- Closes the front of a servo motor, carries its locating bearing and bolts to the machine. 20,000 a year.
- Datum: mounting face z = 0, z rearward, on the shaft axis.
- Machine: flat plate, four M6 screws on a 100 mm circle at 45°.
- Housing: 86 mm square, its corners cut back 15.5 mm each way to clear the machine's screws; joint at z = 10, locating bore 79 mm; sealed by a 76 × 1.5 O-ring.
- Four M4 tie bolts at (38.8, 23.4) and its quarter turns; 7 mm heads, 4 mm high, seated at z = 6.
- Bearing: 47 mm outside, z = 9 to 23, clamped from behind by a plate with four M3 screws on a 55 mm circle at 45°.
- Shaft-seal carrier, fitted from the front: flange 35.8 mm to z = 1.8, press seat 34.06 mm to z = 7.3.
- The winding and its insulation begin at z = 25; three thin pegs at radius 35.7 reach forward to z = 21.6.
- Loads: 560 N across the bearing, 160 N forward thrust, 7.1 N m. Outer side IP65, frame up to 100 °C.

The shield must join a bearing, a housing and a machine plate accurately, yet most of it is only a web. A380 die casting suits that at 20,000 a year.

Pilot, bearing seat and shoulder are turned from the rear in one chucking, so they share an axis. The mounting face is turned bright after painting.

The bearing seat is 46.995 mm in a 55 mm hub, a 4 mm wall. The hub stops at z = 22.85, so the ring stands 0.15 mm proud and the plate clamps the ring and not the hub. Bosses give its screws 8 mm of thread.

Pockets in front and a ring-shaped well behind leave a 2.5 mm web where they overlap. Eight ribs tie hub to pilot. Notches 6 mm deep sink the bolt heads below the face and leave 4 mm of metal under them. The pilot carries the O-ring groove.

The model, in CadQuery:

```python
"""Front shield."""

from math import cos, radians, sin, tan
import cadquery as cq

FRAME = 86
FLANGE_T = 10
BOLT_AT, BOLT_HOLE = (38.8, 23.4), 4.5
STOCK = 0.6
CORE_DRAFT = 3
BLEND = 0.6
LEAD_IN, SLIP = 0.5, 0.02                       # chamfer of a seat; play of a pilot
GLAND_W = 2
GLAND_DEPTH = 1.2
GLAND_AT = 1.3
CORNER_D, FLANGE_DRAFT = 113, 0.8
MOUNT_PCD, MOUNT_D, MOUNT_SINK = 100, 6.5, 8
POCKET_ID, POCKET_OD, POCKET_DEPTH, SPOKE_W = 43.5, 67, 3, 6
NOTCH_W, NOTCH_DEPTH, NOTCH_BLEND = 9.6, 6, 1
FRONT_PILOT_D, FRONT_PILOT_L = 79, 5
FRONT_WEB, WELL_D, RIB_W, RIBS = 5.5, 73.5, 2.5, 8
CORING_R, CORING_W, CORING_ARC, CORING_DEPTH = 42.6, 3, (41, 24), 6   # behind each corner: from, over so many degrees
FRONT_BEARING, FRONT_BEARING_Z = (20, 47, 14, 28.6), 9      # 6204: bore, outside, width, inner ring
ABUTMENT_D, ABUTMENT_Z, SEAT_FIT = 41, 8, 0.005 # the bearing's seat is K7
COLLAR_Z = FRONT_BEARING_Z + FRONT_BEARING[2]
FRONT_HUB_D, FRONT_HUB_END = 55, COLLAR_Z - 0.15            # the outer ring stands proud, so that the bearing plate clamps it
PLATE_EAR_D = 8
PLATE_THREAD_L = 8
CARRIER_D = 36
CARRIER_SEAT = 34
SEAL_Z = 1.8


def slope(angle):
    return tan(radians(angle))


def turn(point, angle):
    c, s = cos(radians(angle)), sin(radians(angle))
    return point[0] * c - point[1] * s, point[0] * s + point[1] * c


def polar(radius, angle):
    return turn((radius, 0), angle)


def circle_of(radius, count, start=0):
    return [polar(radius, start + 360 * k / count) for k in range(count)]


def pinwheel(point):
    return [turn(point, 90 * k) for k in range(4)]


def plane_at(z):
    return cq.Workplane("XY", origin=(0, 0, z))


def turned(corners):
    """A round piece, from half of its section through corners (diameter, z) or (diameter, z, corner radius)."""
    points = [(c[0] / 2, c[1]) for c in corners]
    face = cq.Sketch().polygon([*points, points[0]])
    for d, z, radius in (c for c in corners if len(c) == 3):
        face = face.reset().vertices(cq.selectors.NearestToPointSelector((d / 2, z, 0))).fillet(radius)
    return cq.Workplane("XZ").placeSketch(face).revolve(360, (0, 0, 0), (0, 1, 0))


def cones(points, z, bottom_radius, top_radius, height):
    cone = cq.Solid.makeCone(bottom_radius, top_radius, height)
    return plane_at(z).pushPoints(points).eachpoint(lambda loc: cone.moved(loc), True)


def coring_outline(start, width, z):
    """A slot along an arc, with round ends."""
    inner, outer = CORING_R - width / 2, CORING_R + width / 2
    middle, end = start + CORING_ARC[1] / 2, start + CORING_ARC[1]
    return (
        plane_at(z)
        .moveTo(*polar(outer, start))
        .threePointArc(polar(outer, middle), polar(outer, end))
        .threePointArc(turn((CORING_R, width / 2), end), polar(inner, end))
        .threePointArc(polar(inner, middle), polar(inner, start))
        .threePointArc(turn((CORING_R, -width / 2), start), polar(outer, start))
        .close()
        .val()
    )


def pilot_waste(d, inside, face, length):
    """What the lathe takes off round a pilot that stands on a face: it leaves a lead-in and an O-ring groove."""
    d = d - SLIP
    end, root, near, far = face + length, d - 2 * GLAND_DEPTH, face + GLAND_AT, face + GLAND_AT + GLAND_W
    return turned([(2 * FRAME, face), (d, face), (d, near), (root, near), (root, far), (d, far), (d, end - LEAD_IN), (d - 2 * LEAD_IN, end),
                   (inside, end), (inside, end + 1), (2 * FRAME, end + 1)])


def level(z):
    return lambda edge: all(abs(edge.positionAt(t).z - z) < 0.01 for t in (0, 0.5, 1))


def rim_of(d):
    return lambda edge: edge.geomType() == "CIRCLE" and abs(2 * edge.radius() - d) < 0.01


def rib_root(edge):
    """Where a rib meets the well's floor and walls; the long edges of its top stay sharp."""
    x, y, z = edge.Center().toTuple()
    top = FLANGE_T + 1
    if not FRONT_WEB - 0.1 < z < top + 0.1:
        return False
    for k in range(RIBS):
        along, across = turn((x, y), -(180 + 360 * k) / RIBS)
        if FRONT_HUB_D / 2 < along < WELL_D / 2 and abs(across) < RIB_W:
            return z < top - 0.01 or abs(along - (FRONT_HUB_D + WELL_D) / 4) > 2
    return False


def notch_mouth(edge):
    centre = edge.Center()
    return max(abs(centre.x), abs(centre.y)) > FRAME / 2 - 0.5 and 1 < centre.z < NOTCH_DEPTH - 2


def plate_screws():
    """Each lies opposite a slot, where the coil ends leave most room."""
    return circle_of(FRONT_HUB_D / 2, 4, 45)


def front_casting():
    parting, pilot_end, hub_end, lean = FLANGE_T + STOCK, FLANGE_T + FRONT_PILOT_L + STOCK, FRONT_HUB_END + STOCK, 2 * slope(CORE_DRAFT)
    flange = cq.Sketch().rect(FRAME, FRAME).circle(CORNER_D / 2, mode="i").clean().vertices().fillet(1.5)
    casting = plane_at(parting).placeSketch(flange).extrude(-(parting + STOCK), taper=FLANGE_DRAFT)
    pilot = FRONT_PILOT_D + 2 * STOCK
    casting = casting.union(turned([(0, parting), (pilot + 0.3, parting), (pilot, pilot_end), (FRONT_HUB_D + 2, pilot_end), (FRONT_HUB_D + 2, hub_end), (0, hub_end)]))
    casting = casting.edges().filter(rim_of(pilot + 0.3)).fillet(BLEND)

    # the well between hub and pilot, and its ribs
    rise = hub_end - FRONT_WEB
    casting = casting.cut(turned([(FRONT_HUB_D, hub_end), (FRONT_HUB_D + 1.2, FRONT_WEB, 1.5), (WELL_D - 1, FRONT_WEB, 1.5), (WELL_D - 1 + lean * rise, hub_end)]))
    ribs = (
        plane_at(FRONT_WEB - 1)
        .polarArray((FRONT_HUB_D + WELL_D) / 4, 180 / RIBS, 360, RIBS)
        .rect((WELL_D - FRONT_HUB_D) / 2 + 2, RIB_W + 0.5)
        .extrude(FLANGE_T + 2 - FRONT_WEB, taper=2)
    )
    casting = casting.union(ribs).edges().filter(rib_root).fillet(BLEND)

    depth = CORING_DEPTH + STOCK
    for k in range(4):
        start = CORING_ARC[0] + 90 * k
        floor, mouth = coring_outline(start, CORING_W - lean * depth, parting - depth), coring_outline(start, CORING_W, parting)
        casting = casting.cut(cq.Workplane(obj=cq.Solid.makeLoft([floor, mouth], True)))
    casting = casting.edges().filter(level(FLANGE_T - CORING_DEPTH)).fillet(BLEND)

    # bosses for the bearing plate
    casting = casting.union(cones(plate_screws(), FRONT_WEB - 1, PLATE_EAR_D / 2 + 0.1, PLATE_EAR_D / 2 - 0.4, rise + 1))

    # cored seats for bearing and seal carrier
    seat, carrier = FRONT_BEARING[1] - 2 * STOCK, CARRIER_SEAT - 2 * STOCK
    casting = casting.cut(turned([(0, -STOCK), (carrier - 0.6, -STOCK), (carrier + 0.2, ABUTMENT_Z + STOCK),
                                  (ABUTMENT_D - 3 * STOCK, ABUTMENT_Z + STOCK, BLEND), (ABUTMENT_D - 2 * STOCK, FRONT_BEARING_Z + STOCK),
                                  (seat - 0.8, FRONT_BEARING_Z + STOCK, 0.8), (seat + 0.3, hub_end), (0, hub_end)]))

    # face pockets
    pockets = cq.Sketch().circle(POCKET_OD / 2).circle(POCKET_ID / 2, mode="s")
    for angle in (45, 135):
        pockets = pockets.rect(FRAME, SPOKE_W, angle=angle, mode="s")
    pockets = pockets.clean().vertices().fillet(1.5)
    casting = casting.cut(plane_at(-STOCK).placeSketch(pockets).extrude(POCKET_DEPTH + STOCK, taper=CORE_DRAFT))
    casting = casting.edges().filter(level(POCKET_DEPTH)).fillet(0.8)

    # notches for the tie bolts' heads
    notches = plane_at(-STOCK)
    for k, centre in enumerate(pinwheel((BOLT_AT[0] + NOTCH_W / 2 - 0.4, BOLT_AT[1]))):
        notches = notches.pushPoints([centre]).slot2D(2 * NOTCH_W, NOTCH_W, 90 * k)
    casting = casting.cut(notches.extrude(NOTCH_DEPTH + STOCK, taper=2))
    casting = casting.edges().filter(notch_mouth).fillet(NOTCH_BLEND)

    return casting.cut(cones(circle_of(MOUNT_PCD / 2, 4, 45), -STOCK, MOUNT_D / 2 - 0.25, MOUNT_D / 2 - 0.75, parting + STOCK))


def front_bore():
    """The turned bore, from the hub's end to the face, as (diameter, z)."""
    seat = FRONT_BEARING[1] - SEAT_FIT
    return [(seat + 2 * LEAD_IN, FRONT_HUB_END), (seat, FRONT_HUB_END - LEAD_IN), (seat, FRONT_BEARING_Z), (ABUTMENT_D, FRONT_BEARING_Z), (ABUTMENT_D, ABUTMENT_Z),
            (CARRIER_SEAT, ABUTMENT_Z), (CARRIER_SEAT, -1)]


def carrier_recess():
    """From the face: room for the seal carrier's flange, and the lead-in of its seat."""
    return [(CARRIER_D + 0.4, 0), (CARRIER_D, 0.2), (CARRIER_D, SEAL_Z), (CARRIER_SEAT + 0.6, SEAL_Z), (CARRIER_SEAT - 0.4, SEAL_Z + LEAD_IN)]


shield = (
    front_casting()
    .cut(pilot_waste(FRONT_PILOT_D, WELL_D - 2, FLANGE_T, FRONT_PILOT_L))
    .cut(turned([(0, -1), (0, FRONT_HUB_END + 1), (WELL_D, FRONT_HUB_END + 1), (WELL_D, FRONT_HUB_END), *front_bore()]))
    .cut(turned([(0, -1), (2 * FRAME, -1), (2 * FRAME, 0), *carrier_recess(), (0, SEAL_Z + LEAD_IN)]))
)
shield = (
    shield.copyWorkplane(plane_at(FRONT_HUB_END))
    .pushPoints(plate_screws())
    .hole(3, PLATE_THREAD_L)
    .pushPoints(plate_screws())
    .hole(2.5, PLATE_THREAD_L + 1.2)
    .pushPoints(pinwheel(BOLT_AT))
    .hole(BOLT_HOLE)
)
shield = (
    shield.copyWorkplane(cq.Workplane(cq.Plane((0, 0, 0), (1, 0, 0), (0, 0, -1))))
    .pushPoints(circle_of(MOUNT_PCD / 2, 4, 45))
    .cskHole(MOUNT_D, MOUNT_SINK, 90)
)

result = shield
```
